Design the end closure of a field robot's battery box. Packs are changed in the field by hand, without tools.

Datum: the middle of the box floor's underside; x points out of the open end, z up.
- The box is a channel 128 mm wide outside, with walls 64 mm high that end at x = 122.
- Each wall has an M4 thread at x = 110, z = 32, open to the outside.
- A lid plate lies on top at z = 64 and reaches x = 126.
- A soft pad between closure and packs needs a flat face at x = 124.
- Three packs, 1.2 kg together, push on the closure through the pad. At a 5 g stop that is 59 N.
- Splashes and soil reach the box.

The robot has one at each end of the box, so two a year.

Pack changes call for something that slides on and is held by two screws which fingers can turn. The door is a shallow U of 2 mm 5052 with a lip at its lower edge, laser-cut and folded three times. Its inner width is 128 mm, the same as the channel's outside, so the legs are set at fitting until they slide. They reach back to x = 100, so each overlaps its wall by 22 mm and covers the joint at the side.

One 4.5 mm hole in each leg, at x = 110 and z = 32, takes a knurled M4 screw. The screws pass sideways through the legs, so the packs' 59 N loads them in shear, about 30 N each, and cannot pull them out.

The end face stands with its inside at x = 124 and its outside at 126, level with the lid's edge. The door's top edge lies at z = 63.5, which leaves 0.5 mm under the lid so that it slides in without scraping.

The floor ends at x = 122 like the walls, so a face and two legs alone would leave a slot 2 mm wide across the box, open to splashes and soil from below. The third fold covers it: a lip from the end face's lower edge, with its upper side at z = 0, reaches back under the floor to x = 112 and so overlaps it by 10 mm. Like the legs, it is set at fitting until it slides. The fold's inside radius ends at z = 2, and from there up the face is flat for the pad.

The blank is notched at the two lower corners, 0.5 mm past the folds, so that the sheet does not tear where they meet. That leaves an opening of about 2.5 mm at each corner, which can still let in a little splash and lets water out.

The model, in FreeCAD:

```python
"""Battery door. z is counted from 126 mm below the brief's datum: the box floor's underside lies at z = 126."""

import FreeCAD as App
import Part
from FreeCAD import Vector

THIN_SHEET = 2
CLEAR = {2.5: 2.9, 3: 3.4, 4: 4.5, 5: 5.5}
BOX_HALF_X, BOX_HALF_Y, BOX_FLOOR, BOX_TOP = 126, 64, 126, 190
DOOR_SCREW_X = 110
DOOR_SCREW_Z = 158
BOTH = (1, -1)


def bent_sheet(outer, inner, at_fold):
    """The bent sheet between two boxes; the inside radius is one thickness."""
    outer = outer.makeFillet(2 * THIN_SHEET, [e for e in outer.Edges if at_fold(e)])
    inner = inner.makeFillet(THIN_SHEET, [e for e in inner.Edges if at_fold(e)])
    return outer.cut(inner)


def make_battery_door():
    face, leg = BOX_HALF_X - THIN_SHEET, DOOR_SCREW_X - 10
    lip, relief = face - 12, THIN_SHEET + 0.5  # the lip laps 10 under the box floor; the corner notches run 0.5 past the folds

    height = BOX_TOP - BOX_FLOOR - 0.5
    half_y = BOX_HALF_Y + THIN_SHEET
    door = bent_sheet(
        Part.makeBox(BOX_HALF_X - leg, 2 * half_y, height, Vector(leg, -half_y, BOX_FLOOR)),
        Part.makeBox(face - leg, 2 * BOX_HALF_Y, height, Vector(leg, -BOX_HALF_Y, BOX_FLOOR)),
        lambda e: e.CenterOfMass.x > face - 0.01 and e.BoundBox.ZLength > 1,
    )

    # clears the lower corners and makes room for the lip's fold
    door = door.cut(Part.makeBox(2 * relief, 3 * BOX_HALF_Y, relief,
                                 Vector(face - relief, -1.5 * BOX_HALF_Y, BOX_FLOOR)))

    half_lip = BOX_HALF_Y - relief
    lip_sheet = bent_sheet(
        Part.makeBox(BOX_HALF_X - lip, 2 * half_lip, relief + THIN_SHEET,
                     Vector(lip, -half_lip, BOX_FLOOR - THIN_SHEET)),
        Part.makeBox(face - lip, 2 * half_lip, relief, Vector(lip, -half_lip, BOX_FLOOR)),
        lambda e: e.CenterOfMass.x > face - 0.01 and e.BoundBox.ZMax < BOX_FLOOR + 0.01,
    )
    door = door.fuse(lip_sheet).removeSplitter()

    for t in BOTH:
        door = door.cut(Part.makeCylinder(CLEAR[4] / 2, THIN_SHEET,
                                          Vector(DOOR_SCREW_X, t * BOX_HALF_Y, DOOR_SCREW_Z), Vector(0, t, 0)))
    return door


result = make_battery_door()
Part.show(result)
```
